The meter socket needs a rating plate that an installer can read with the meter out: volts, amps, wire sizes and tightening torques. It goes on the powder-coated floor inside the housing.

With the housing's centre as datum and y up, the free floor is 45 mm wide, centred on x = 0, and runs from y = -43, where a screw boss begins, to y = 12, where the neutral clamp begins. Two ring grooves, 2.4 wide, 44.5 and 35.5 across and centred on y = -11.5, cross this area. They bound two knockouts, one in the other, which the installer opens for a conduit from behind. Live parts are near, so nothing may come loose or conduct. The place is warm and sometimes damp. 50,000 a year.

Nothing loads this part; it has to stay stuck, stay legible and not conduct. Self-adhesive polyester film, 0.1 mm thick, does that in warm, damp air, and it needs no rivets near live parts.

The label is 16 x 50 mm and sits at x = 58, y = 0: the bare floor between a terminal block and the housing's side wall, which has no grooves. Over that length the floor is 19.8 mm wide at its narrowest, so nearly 2 mm stays free at each side. The floor in the middle has room for 31 x 50 mm, but there the film bridges the 2.4 mm grooves. The middle of its top edge and parts of both side edges end over them, and could lift there. Worse, opening even the smaller knockout takes more than half of such a label with it, and the ratings and torques are lost.

The corners have a 2 mm radius, because a square corner is where a label starts to peel. A plain outline like this is cut on a steel-rule die, which is cheap to make.

CAD program (build123d, mm):

```python
"""Label. The origin is the middle of its adhesive face, which lies on the housing's floor at x = 58, y = 0, clear of the knockouts."""

from build123d import *

LABEL_W = 16
LABEL_L = 50
LABEL_T = 0.1
LABEL_R = 2

with BuildPart() as label:
    with BuildSketch():
        RectangleRounded(LABEL_W, LABEL_L, LABEL_R)
    extrude(amount=LABEL_T)

result = label.part
```
